For marching, a cornet needs a holder for a music lyre with a square stem of 4 mm to 3/16 inch (4.76 mm), clamped by a hand-turned M3 × 0.5 screw that is 5 mm long under its 7 mm head. The holder is soft soldered to the side of a tube 11.9 mm across, bent to a centreline radius of 49.8 mm, and the stem runs along the tube. It is used outdoors in rain and is silver plated; 3,000 are needed a year.

The socket is 5 mm square, so the largest stem has 0.24 mm of play. The smallest decides the height above it. With 3.5 mm of metal under its head, the screw reaches 1.5 mm into the socket and leaves 3.5 mm, so it still grips a 4 mm stem. That metal also gives the thread seven turns.

I cut the block from flat free-cutting brass bar, 8 mm wide and 10 mm long, and drill, tap and cope it. The socket goes right through, so a broach can pass. The side walls are 1.5 mm.

The foot is coped to 12 mm diameter and leaves 1.1 mm under the socket. The cope is straight and the tube isn't: over 5 mm either way the bend departs by 25 / (2 × 49.8) = 0.25 mm, which the solder fills.

The model, in CadQuery:

```python
"""Lyre box."""

import cadquery as cq

STUD_D = 3
LYRE_W, LYRE_H, LYRE_DEEP, LYRE_COPE, LYRE_SOCKET = 8, 10, 12, 3.6, 5  # takes a marching lyre's square stem of 4 mm to 3/16 inch
LYRE_SEAT = 12

seat = (
    cq.Workplane("XZ", origin=(0, 0, -LYRE_COPE - LYRE_SEAT / 2))
    .circle(LYRE_SEAT / 2)
    .extrude(LYRE_H / 2, both=True)
)

result = (
    cq.Workplane("XY")
    .box(LYRE_W, LYRE_H, LYRE_DEEP)
    .cut(cq.Workplane("XY").box(LYRE_SOCKET, LYRE_H, LYRE_SOCKET))
    .faces(">Z")
    .workplane()
    .hole(STUD_D, LYRE_DEEP / 2)
    .cut(seat)
)
```
